- Protects two 4 mm cables that climb the front of a fin, from the hull up to a mast fairing.
- Datum: the point where the fin's leading edge meets the hull's skin. The edge rises at 50° to the hull's axis; the skin there falls away aft at 14°.
- The fin is 6.35 mm thick, with two M3 clearance holes 6.5 mm behind its edge, 30 and 148 mm up from the datum.
- The fairing's underside is parallel to the hull's axis and crosses the edge 182.5 mm up.
- The cables already have plugs of 10 mm and more on their ends.
- Sea water flows past at 2 m/s; lines may rub on it.
- Three a year.

The plugs decide the section. A closed tube would have to pass 10 mm or more, so I use a channel that is open to the rear: the cables are laid in sideways and the fin closes it.

An extruded aluminium channel of 11.1 × 25.4 mm with 2.3 mm walls is 6.5 mm wide inside, so it slips over the 6.35 mm fin and holds straight. The play is only 0.16 mm, which the tolerances of plate and extrusion can use up: each channel is tried on its fin before it is anodised, and milled to 6.6 mm inside if it sticks. It overlaps the fin by 12.4 mm. In front of the fin's edge that leaves 10.7 × 6.5 mm, enough for both cables one behind the other.

It is sawn to length with both ends bevelled. The head is cut at 40° to lie level under the fairing, with under half a millimetre of gap. The foot is cut at 26° and runs parallel to the skin, about 5 mm above it.

Two M3 cross holes, 19.5 mm from the front face, meet those in the fin. Anodising protects it from the sea.

The part in FreeCAD (millimetres):

```python
"""Edge duct. The channel on the fin's leading edge: x runs up the edge, from 2 mm below the brief's datum.
Its back, which faces forward, lies on z = 0, 13 mm ahead of the fin's edge."""

import FreeCAD as App
import Part
from FreeCAD import Vector
from math import cos, radians, sin, tan

UPPER_FOOT, UPPER_SWEEP, FIN_CAP_Z = (2364, 193), 50, 326
DUCT_W = 11.112
DUCT_H = 25.4
DUCT_WALL = 2.3
DUCT_SCREWS, DUCT_SCREW_IN = (32, 150), 19.5
CLEAR = {3: 3.4, 4: 4.5, 5: 5.5, 6: 6.6, 8: 9, 10: 11, 12: 13}


def by_duct(s, back):
    """Distance aft of the hull's nose, and height over its axis, of a point s up the channel's front face and back behind it."""
    c, n = cos(radians(UPPER_SWEEP)), sin(radians(UPPER_SWEEP))
    return (UPPER_FOOT[0] + s * c + back * n, UPPER_FOOT[1] + s * n - back * c)


def duct_rise(z, back):
    return (z - by_duct(0, back)[1]) / sin(radians(UPPER_SWEEP))


DUCT_ENDS = ((1.5, 90 - UPPER_SWEEP - 14), (duct_rise(FIN_CAP_Z, 0) - 0.5, 90 - UPPER_SWEEP))  # where each end cuts the channel's back, and its slant

(foot, a), (head, b) = DUCT_ENDS
y = -DUCT_W / 2
profile = Part.makePolygon([
    Vector(foot, y, 0),
    Vector(head, y, 0),
    Vector(head + DUCT_H * tan(radians(b)), y, DUCT_H),
    Vector(foot + DUCT_H * tan(radians(a)), y, DUCT_H),
    Vector(foot, y, 0),
])
duct = Part.Face(profile).extrude(Vector(0, DUCT_W, 0))
duct = duct.cut(Part.makeBox(4 * head, DUCT_W - 2 * DUCT_WALL, DUCT_H, Vector(-2 * head, y + DUCT_WALL, DUCT_WALL)))
for s in DUCT_SCREWS:
    duct = duct.cut(Part.makeCylinder(CLEAR[3] / 2, DUCT_W, Vector(s, DUCT_W / 2, DUCT_SCREW_IN), Vector(0, -1, 0)))

result = duct
Part.show(result)
```
